Inside a plug's gland, a clamp must grip round cables of 6 to 15 mm against 80 N and press a rubber seal onto them. It must open again by itself.

z = 0 is the clamp's seat in the neck, toward the cable.

- Seat: a rim from Ø28 to Ø29.8. The bore round it has two ribs, 2 mm wide and 0.9 mm high, at 0° and 180°, to stop rotation. The neck ends at z 18.5.
- Rubber seal inside: Ø24.2 at z 0.5, Ø23.6 at z 7, Ø21 from z 14.5 to 24.5. Its foot, Ø27.2, must be held down by the clamp.
- Gland nut: an inner cone, 40° to the axis, Ø28 at z 26 narrowing to Ø16. It advances 7.5 mm while turning, with up to 5 N m on the nut.
- The cable must not twist.
- Outdoors, often damp; 50,000 a year.

The cone can bend a ring of fingers inward like a collet, so one moulding does both the gripping and the pressing. Unfilled PA6 takes the bending. I estimate 3.6 percent strain at the most, still to be tested, which is too much for a glass-filled grade.

A Ø29.4 ring, 2.5 mm thick, sits on the rim and holds the seal's foot down. Two keyways fit the neck's ribs, so the ring does not turn with the nut. Only the keyways' small play and the fingers' own wind-up, a few degrees by my estimate, can reach the cable.

Eight fingers stand on the ring. Their claws, behind the seal, are 15.5 mm apart when open. The gaps between them are 4.4 mm wide at the tips and shut at 2 x (7.75 - 2.2 / sin 22.5°) = 4 mm across, so a 6 mm cable is gripped first.

The gaps narrow to 1.2 mm at the roots. That leaves each finger about 9 mm wide and 1.9 mm thick there, to resist being wound round by the turning cone.

CAD program (build123d, mm):

```python
"""Finger crown."""

from build123d import *

DRAFT = 0.6
PLAY = 0.2
SEAT_R = 14.9
SPLINE_W = 2
SPLINE_H = 0.9
SEAL_R = 12.1
SEAL_END_R = 10.5
SEAL_L = 26
SKIRT_R, SKIRT_END, CUFF_AT = 11.8, 8.5, 16  # a thin skirt carries the cuff that seals
RECESS_L = 1.5
FINGERS, FINGER_T, FINGER_GAP, CLAW_R, CROWN_L = 8, 1.8, 4.4, 7.75, 27.5  # the gaps shut at 4 across the claws
FINGER_TIP_R, ROOT_GAP = 13.4, 1.2  # the fingers taper from broad roots, which carry the nut's friction
CHANNEL_W, CHANNEL_R, CHANNEL_AT = 2, 12.1, 10.5  # cores out each finger's back over the cuff
CROWN_R, CROWN_T, CROWN_BORE_R = SEAT_R - PLAY, 2.5, SEAL_R + 0.1


def outline(*corners, plane=Plane.XZ):
    """A sketch through (r, z) corners; a third number rounds that corner."""
    with BuildSketch(plane) as sketch:
        Polygon(*[c[:2] for c in corners], align=None)
        for r, z, radius in (c for c in corners if len(c) == 3):
            fillet(sketch.vertices().sort_by_distance((r, z, 0))[0], radius)
    return sketch.sketch


def crown_bore():
    """The room for the cable seal, closing in to the claws behind it."""
    return outline((0, 0), (CROWN_BORE_R, 0), (SKIRT_R + 0.1, SKIRT_END - RECESS_L), (SEAL_END_R + 0.1, CUFF_AT - RECESS_L),
                   (SEAL_END_R, SEAL_L + PLAY - RECESS_L), (CLAW_R, CROWN_L - 0.6), (CLAW_R, CROWN_L), (0, CROWN_L))


root_r, root = CROWN_BORE_R + FINGER_T, CROWN_T + 0.6
with BuildPart() as gap:
    extrude(outline((-ROOT_GAP / 2, root, 0.5), (ROOT_GAP / 2, root, 0.5), (FINGER_GAP / 2, CROWN_L),
                    (-FINGER_GAP / 2, CROWN_L), plane=Plane.YZ), CROWN_R, dir=(1, 0, 0))
with BuildPart() as channel:
    with BuildSketch(Plane.XY.offset(CROWN_L)):
        Rectangle(2 * CROWN_R, CHANNEL_W)
    extrude(amount=CHANNEL_AT - CROWN_L, taper=DRAFT)
    extrude(outline((root_r, CHANNEL_AT), (root_r, CROWN_L), (CHANNEL_R, CROWN_L), (CHANNEL_R + 0.2, CUFF_AT - RECESS_L)),
            CHANNEL_W, both=True, mode=Mode.INTERSECT)
with BuildPart() as crown:
    revolve(outline((0, 0), (CROWN_R, 0), (CROWN_R, CROWN_T), (root_r, CROWN_T, 0.5), (FINGER_TIP_R, CROWN_L - 1),
                    (FINGER_TIP_R - 1, CROWN_L), (0, CROWN_L)), Axis.Z)
    revolve(crown_bore(), Axis.Z, mode=Mode.SUBTRACT)
    with PolarLocations(0, FINGERS, 180 / FINGERS):  # the gaps leave wedge-shaped claws, which close like a collet
        add(gap.part, mode=Mode.SUBTRACT)
    with PolarLocations(0, FINGERS):
        add(channel.part, mode=Mode.SUBTRACT)
    with BuildSketch(Plane.XY.offset(CROWN_T)):  # keyways for the neck's ribs
        with PolarLocations(SEAT_R, 2):
            Rectangle(2 * (SPLINE_H + PLAY), SPLINE_W + 2 * PLAY)
    extrude(amount=CROWN_L, both=True, taper=-DRAFT, mode=Mode.SUBTRACT)

result = crown.part
```
